The head of a travelling mast needs steadying fore and aft while it moves 430 mm either way. It carries two pairs of 16 mm urethane-tyred rollers, 120 mm apart along the travel, which can be set to grip an upright strip between them. The datum is the top face of a fixed 30 mm slotted member. The tyres run from 16 to 27 mm above it, their carrier's underside is at 35 mm, and the front rollers touch a plane 12 mm in front of the member's 8 mm slot. The carried load presses with about 10 N. Posts leave 1,290 mm of length. One per rack, 40 a year, in a cleanroom.

With only 10 N to carry, the rail needs straightness and a smooth upright face. A stock aluminium angle of 31.75 x 25.4 x 4.76 mm has both, and only has to be sawn and drilled.

The taller leg stands up between the rollers. It covers the tyres' whole height, up to 27 mm, and ends 3 mm below the carrier. The other leg lies on the member. Five 5.5 mm holes, 12 mm behind the running face, fall over the slot, so M5 screws hold the rail. Their button heads end 7.5 mm above the member, well under the rear rollers at 16 mm.

The outermost tyre reaches 430 + 60 + 8 = 498 mm from the middle. A length of 1,060 mm leaves 32 mm beyond it at each end. Clear anodising gives the tyres a hard, clean track.

The model, in FreeCAD:

```python
"""Guide rail."""

import FreeCAD as App
import Part
from FreeCAD import Vector

PLATE_5 = 4.76
CLEAR = {3: 3.4, 4: 4.5, 5: 5.5, 6: 6.6, 8: 9, 16: 17}
P = 30
D = 560
POST_Y = (D - P) / 2
GUIDE_RAIL_L, GUIDE_RAIL_Y, GUIDE_RAIL_H, GUIDE_RAIL_W, GUIDE_RAIL_SCREWS = 1060, 253, 31.75, 25.4, (-500, -250, 0, 250, 500)


def drill(shape, points, way, d, depth):
    return shape.cut([Part.makeCylinder(d / 2, depth, p, way) for p in points])


profile = [
    (0, 0),
    (GUIDE_RAIL_W, 0),
    (GUIDE_RAIL_W, PLATE_5),
    (PLATE_5, PLATE_5),
    (PLATE_5, GUIDE_RAIL_H),
    (0, GUIDE_RAIL_H),
    (0, 0),
]
wire = Part.makePolygon([Vector(-GUIDE_RAIL_L / 2, y, z) for y, z in profile])
rail = Part.Face(wire).extrude(Vector(GUIDE_RAIL_L, 0, 0))
rail = drill(rail, [Vector(x, POST_Y - GUIDE_RAIL_Y, PLATE_5) for x in GUIDE_RAIL_SCREWS], Vector(0, 0, -1), CLEAR[5], PLATE_5)

result = rail
Part.show(result)
```
